Please design the arm that carries one motor of a quadcopter, 200 a year, under 20 g each and cheap to replace.

Measure from the craft's centre. Four arms meet there at 90 degrees, in one plane, without touching. Two hub plates reach out to 75 mm and clamp the arm from above and below. M3 x 25 screws come down through them at 18 and 57 mm. Plates, washers and nut use 10 mm of each screw. A screw should stay in the arm before its nut is on.

On top sits a 37 mm square motor pad, 3 mm thick, centred at 191 mm and flush with the arm's end. Two pins locate it, at 182 and 200 mm: 3.9 mm thick, 11 mm long, with 0.3 mm chamfers. They need a stop in the arm and must end below the pad's top.

The motor lifts 5 N. A crash pushes up with 50 N at the outer end.

The crash load decides the section. At the outer screw, a 12.7 mm square stick with a 2.8 mm hole has 9.9 x 12.7² / 6 = 266 mm³, so the stress is 50 x 152.5 / 266 = 29 MPa. Spruce breaks near 65 MPa. A 9.5 mm stick would reach 76 MPa. The chosen stick weighs about 15 g and leaves 2.3 mm of screw past the nut.

It is sawn to 202 mm against a stop. Starting 7.5 mm from the centre, it clears its neighbours' corners by 1.6 mm and ends flush with the pad at 209.5 mm.

A jig places the holes. The screw holes are 2.8 mm, so an M3 thread bites and holds. The pin holes are 4 mm and blind, 8.5 mm deep before the drill's point. A pin sinks 0.2 mm into that point and ends 0.7 mm below the pad's top, and 3 mm of wood remains beneath. All four holes have a 0.3 mm lead-in on the top face, where everything enters.

CAD program (CadQuery, mm):

```python
"""Arm, drawn upside down: z = 0 is its top face in flight, and z points down. x = 0 is its inner end, 7.5 mm from the craft's centre."""

from math import radians, tan
import cadquery as cq

PLY = 3  # all flat pieces come from one sheet of pale plywood
GRIP_HOLE = 2.8  # in the sticks: the crests of an M3 bite into the spruce, so a screw stays in before it has its nut
LEAD_IN = 0.3  # chamfer on the dowels' ends, and where a screw or dowel enters
DOWEL_HOLE = 4  # pairs of dowels locate the glued faces, which carry the load
DOWEL_END_ROOM = 0.5  # each dowel stops on a blind hole's floor, and ends at least this far inside an open hole
DRILL_POINT = 118
POINT_SLOPE = 1 / tan(radians(DRILL_POINT / 2))
SCREW_RADII = (18, 57)  # two screws to an arm, from the frame's centre
STICK = 12.7
ARM_L = 202
ARM_ROOT = 7.5  # the four sawn ends clear each other's corners by 1.6 mm
ARM_TIP = ARM_ROOT + ARM_L
PAD = 37  # takes the cross mount of a 28 mm outrunner
ROTOR_R = ARM_TIP - PAD / 2  # frame's centre to a rotor's axis
PAD_DOWEL_PITCH = 18
PAD_DOWEL_L = 11
ARM_DOWEL_DEPTH = PAD_DOWEL_L + DOWEL_END_ROOM - PLY  # a long dowel still ends short of the motor's face
PAD_DOWEL_SPOTS = [(side * PAD_DOWEL_PITCH / 2, 0) for side in (-1, 1)]
ARM_SCREW_SPOTS = [(r - ARM_ROOT, 0) for r in SCREW_RADII]
ARM_DOWEL_SPOTS = [(ROTOR_R - ARM_ROOT + x, y) for x, y in PAD_DOWEL_SPOTS]


def mouths(piece):
    """The rims of the holes in the face z = 0, where screws and dowels enter."""
    return piece.faces("<Z").edges("%CIRCLE")


point = DOWEL_HOLE / 2 * POINT_SLOPE
drill = (
    cq.Workplane("XZ")
    .polyline([
        (0, 0),
        (DOWEL_HOLE / 2, 0),
        (DOWEL_HOLE / 2, ARM_DOWEL_DEPTH),
        (0, ARM_DOWEL_DEPTH + point),
    ])
    .close()
    .revolve(360, (0, 0, 0), (0, 1, 0))
)

arm = (
    cq.Workplane("XY")
    .box(ARM_L, STICK, STICK, centered=(False, True, False))
    .pushPoints(ARM_SCREW_SPOTS)
    .circle(GRIP_HOLE / 2)
    .cutBlind(STICK)
)
for x, y in ARM_DOWEL_SPOTS:  # blind, under the pad
    arm = arm.cut(drill.translate((x, y, 0)))
arm = mouths(arm).chamfer(LEAD_IN)

result = arm
```
